Design the shaft that carries the collet of an air-driven burr spindle at up to 12,000 rpm, with tool run-out within 0.03 mm. From its front face rearward it meets a collet with a 20 degree cone, 17 mm across at the face and 8 mm long, a 14.16 mm pilot to 18.5 mm and an M14 x 1 thread from 20 to 26.5 mm, which may draw in 1 mm further; a labyrinth of 20.3 mm bore from 21.5 to 26.5 mm; a 17 x 30 x 7 bearing from 28 mm that takes thrust; a 10 x 22 x 6 bearing from 62 mm; and an M8 x 1 coupling nut from 68 to 75 mm. The burr brings 100 N sideways 35.5 mm ahead of the face, 100 N of thrust and 0.9 N m at stall, a standard spanner must hold the shaft ahead of the nose cap, which begins at 19.5 mm, and 1,000 are made a year.

Run-out depends on the cone lying true to the bearings, so the journals are ground first and the cone from them. The shaft is turned from nitriding steel. Cone and flats are nitrided, because collet and spanner rub them at each tool change.

The front is 20 mm across, which leaves 0.15 mm all round in the labyrinth and a shoulder that passes thrust to the front bearing. A circlip groove behind that bearing holds the shaft the other way. The 17 mm spanner flats run from 8 to 17.5 mm. At the front face they would leave no wall beside the cone's 17 mm mouth; here 1.4 mm remains.

The collet's thread runs to 30.5 mm, under the front bearing. The weakest section in bending is therefore the 16.6 mm undercut at the shoulder: 100 N x 63.5 mm / 222 mm³ = 29 MPa. Behind the socket the shaft is solid, with a 12.5 mm waist whose end forms the rear bearing's shoulder.

The part in CadQuery (millimetres):

```python
"""Spindle."""

from math import radians, tan
import cadquery as cq

PRESS = 0.004  # k5 journals; a shoulder backs each ring
CENTRE_D = 2.5  # 60 degree centre in the rear end, for grinding
CENTRE_L = CENTRE_D / 2 / tan(radians(30))
NOSE_BEARING = (17, 30, 7, 21.2)  # ISO 15, 6903: bore, outside, width, inner ring
TAIL_BEARING = (10, 22, 6, 13.8)  # 6900
CLIP_SLOT = 1.1
SPINDLE_CLIP = (16.2, 2.3, 3.8, 3.4, 3.3, 1.7)  # 17 x 1: groove, back, lug, lug width, gap, hole
BODY_D = 41
SEAT_Z = -19
COLLAR_D = 17
COLLET_M = 14
COLLET_PITCH = 1
CONE_ANGLE, CONE_L = 10, 8
CONE_END_D = COLLAR_D - 2 * CONE_L * tan(radians(CONE_ANGLE))
NUT_M = 8
NUT_L = 7
RELIEF_W, JOURNAL_SHORT = 1.5, 0.3  # the rear stud's relief starts just inside the rear bearing
SPINDLE_X, SPINDLE_D, FLATS_AF, FLATS_Z, FLATS_L = -47, 20, 17, 8, 9.5
SHOULDER_Z = SEAT_Z - SPINDLE_X
CLIP_Z = SHOULDER_Z + NOSE_BEARING[2]
TAIL_Z, WAIST_D = 62, 12.5
TAIL_END = TAIL_Z + TAIL_BEARING[2] - JOURNAL_SHORT
SPINDLE_L = TAIL_Z + TAIL_BEARING[2] + NUT_L
SOCKET_THREAD, SOCKET_DEPTH = (COLLET_M, COLLET_PITCH, 19.5, 30.5), 32
SPINDLE_GROOVES = [(16.6, SHOULDER_Z, SHOULDER_Z + 1.2), (SPINDLE_CLIP[0], CLIP_Z, CLIP_Z + CLIP_SLOT),
                   (9.6, TAIL_Z, TAIL_Z + 1), (6.6, TAIL_END, TAIL_END + RELIEF_W)]
SPINDLE_OUT = [(SPINDLE_D - 2 * 0.7, 0), (SPINDLE_D, 0.7), (SPINDLE_D, SHOULDER_Z),
               (NOSE_BEARING[0] + PRESS, SHOULDER_Z), (NOSE_BEARING[0] + PRESS, CLIP_Z + 2.5),
               (WAIST_D, CLIP_Z + 5), (WAIST_D, TAIL_Z), (TAIL_BEARING[0] + PRESS, TAIL_Z),
               (TAIL_BEARING[0] + PRESS, TAIL_END - 0.2), (TAIL_BEARING[0] + PRESS - 2 * 0.2, TAIL_END),
               (NUT_M, TAIL_END), (NUT_M, SPINDLE_L - 0.7), (NUT_M - 2 * 0.7, SPINDLE_L)]
SPINDLE_IN = [(COLLAR_D, 0), (CONE_END_D, CONE_L), (CONE_END_D, SOCKET_THREAD[2]), (COLLET_M, SOCKET_THREAD[2]),
              (COLLET_M, SOCKET_THREAD[3]), (COLLET_M - COLLET_PITCH, SOCKET_THREAD[3]),
              (COLLET_M - COLLET_PITCH, SOCKET_DEPTH), (0, SOCKET_DEPTH), (0, SPINDLE_L - CENTRE_L), (CENTRE_D, SPINDLE_L)]


def groove(root, start, end):
    return cq.Workplane("XY", origin=(0, 0, start)).circle(BODY_D / 2).circle(root / 2).extrude(end - start)


def flats(across, start, length):
    return (
        cq.Workplane("XY", origin=(0, 0, start))
        .rarray(across + BODY_D, 1, 2, 1)
        .rect(BODY_D, BODY_D)
        .extrude(length)
    )


spindle = (
    cq.Workplane("XZ")
    .polyline([(d / 2, z) for d, z in SPINDLE_OUT + SPINDLE_IN[::-1]])
    .close()
    .revolve(360, (0, 0), (0, 1))
)
for each in SPINDLE_GROOVES:
    spindle = spindle.cut(groove(*each))
spindle = spindle.cut(flats(FLATS_AF, FLATS_Z, FLATS_L))

result = spindle
```
